A travelling carriage drags a cable chain along behind it. The chain's moving end has to be fixed to the side of the carriage's hood.

Take the hood's side face, the chain's middle line and the chain's top as datum.
- The chain runs straight away from the hood. Its end link has two M4 threads in its top, 24.5 mm out from the hood and 9 mm to either side of the middle.
- The hood offers two M5 threads, 18 mm above the chain's top, at 2 mm to the left of the middle and 34 mm to the right.
- Cables go from the chain into the hood through an opening 72 mm wide. It must stay free up to the level of the chain's top.
- Chain and cables pull and shake with about 15 N. Up to 830 mm of the chain runs free beyond its end link, with nothing under it.

One per machine, 300 a year, in oily air.

Fifteen newtons is a small load, so the bracket is an L of 3 mm DC01 sheet, laser-cut, folded once and powder coated.

One leg lies on top of the chain and reaches 40.5 mm out. The other stands up against the hood, 32 mm high. Folding it upward keeps the cable opening below free, and brings it to the M5 threads 18 mm above the chain.

Those threads aren't centred on the chain, so the bracket isn't either. It runs from 24 mm left of the chain's middle to 46 mm right, which leaves 12 mm from the outer hole's centre to the edge.

The holes are 5.5 mm for the hood and 4.5 mm for the end link. An M5 head has nearly 11 mm of air under it, so a key goes in straight. The free run of the chain hangs from the bracket like a beam, so at worst its load acts at the middle of that run, 435 mm from the hood. At the fold, 15 N x 435 mm on 105 mm³ gives 62 MPa, and DC01 yields at 140 or more.

The part in OpenSCAD (millimetres):

```openscad
// Chain bracket, drawn in its place on the carriage: the hood's side face is at x = 169.5, the chain's middle at y = 146 and its top at z = 84. Right is +y.

$fn = 96;
eps = 0.01;

CLEAR_4 = 4.5;
CLEAR_5 = 5.5;
WIDE_LINK_HEIGHT = 34;
CHAIN_SCREWS = [[4, -9], [4, 9]];
SKIN = 1.5;  // sheet of the covers
TRAY_Y = 146;
FRAME_HALF = 190;
KICK_W = 40;
KICK_INSIDE = FRAME_HALF - KICK_W;
HOOD_HALF = KICK_INSIDE + 18;
HOOD_CHAIN_SCREWS = [[144, 102], [180, 102]];
TRAVERSE_CHAIN_Z = 67;
CHAIN_BRACKET_T = 3;

face = HOOD_HALF + SKIN;
under = TRAVERSE_CHAIN_Z + WIDE_LINK_HEIGHT / 2;
top = 116;
end = FRAME_HALF + 20;
bend_r = 2 * CHAIN_BRACKET_T;  // outside of the bend
y_limits = [TRAY_Y - 24, TRAY_Y + 46];

function arc(centre, r, from, to, steps = $fn / 4) =
    [for (i = [0 : steps])
        let (a = from + (to - from) * i / steps)
        centre + r * [cos(a), sin(a)]];

// Bent sheet, in x and z.
module profile() {
    centre = [face + bend_r, under + bend_r];
    polygon(concat(
        [[face, top]],
        arc(centre, bend_r, 180, 270),
        [[end, under], [end, under + CHAIN_BRACKET_T]],
        arc(centre, bend_r - CHAIN_BRACKET_T, 270, 180),
        [[face + CHAIN_BRACKET_T, top]]
    ));
}

module bracket() {
    difference() {
        translate([0, y_limits[1], 0])
            rotate([90, 0, 0])
                linear_extrude(y_limits[1] - y_limits[0])
                    profile();

        for (p = HOOD_CHAIN_SCREWS)
            translate([face - eps, p[0], p[1]])
                rotate([0, 90, 0])
                    cylinder(d = CLEAR_5, h = CHAIN_BRACKET_T + 2 * eps);

        for (p = CHAIN_SCREWS)
            translate([FRAME_HALF + p[0], TRAY_Y + p[1], under - eps])
                cylinder(d = CLEAR_4, h = CHAIN_BRACKET_T + 2 * eps);
    }
}

bracket();
```
